A track's idler axle is pushed rearward by a spring-loaded M5 screw. The screw needs an abutment on the outside of the track's side plate, and that is this part.

The plate is flat. Two M4 studs stand 16 mm out of it, one above the other, 15 mm apart. Take the point midway between them on the plate as datum. The M5 screw runs fore and aft, 6.5 mm out from the plate, and must slide freely. A stack of disc springs, 12 mm across, sits round the screw and presses forward on the abutment's rear face, which should lie 5 mm behind the studs. The force is 290 N as set and 315 N when hot.

Ahead of the studs there is 11.5 mm before the screw's head as set, and 6.5 mm once the screw has followed the axle through its 5 mm of take-up. It's out in the wash water and dust. 400 pieces a year.

315 N acting 6.5 mm off the plate tries to tip the block forward with 2.0 N m. With the block 10 mm long in that direction, its front edge is 5 mm from the studs. They then hold about 2.0/0.005 = 400 N between them, which is little for two M4.

It is a plain block of 6061, 10 x 24 x 12 mm, milled from plate. At 12 mm high it backs nearly the whole face of the disc springs, and the studs still have 4 mm left for their nuts. The 24 mm height puts 2.2 mm of metal outside each stud hole.

The stud holes are 4.5 mm. The screw crosses between them in a 5.5 mm hole, so it slides without binding, and 2.5 mm of metal remains on each side of it. That hole is drilled in a jig, as it sets the line of the push.

The model, in OpenSCAD:

```openscad
// Jack block, lying on its plate face: z points out from the plate, x runs along the screw, and the studs stand in line along y.

$fn = 96;
eps = 0.01;

SIDES = [-1, 1];  // the two studs, one above the other
CLEAR_M4 = 4.5;
CLEAR_M5 = 5.5;
JACK_H = 6.5;
JACK_BLOCK = [10, 24, 12];
JACK_BOLT = 7.5;
CORNER_R = 1;

module rounded_square(width, height, radius) {
    offset(r = radius)
        square([width - 2 * radius, height - 2 * radius], center = true);
}

module jack() {
    difference() {
        linear_extrude(JACK_BLOCK[2])
            rounded_square(JACK_BLOCK[0], JACK_BLOCK[1], CORNER_R);

        for (v = SIDES)
            translate([0, v * JACK_BOLT, -eps])
                cylinder(d = CLEAR_M4, h = JACK_BLOCK[2] + 2 * eps);

        translate([0, 0, JACK_H])
            rotate([90, 0, 90])
                cylinder(d = CLEAR_M5, h = 2 * JACK_BLOCK[0], center = true);
    }
}

jack();
```
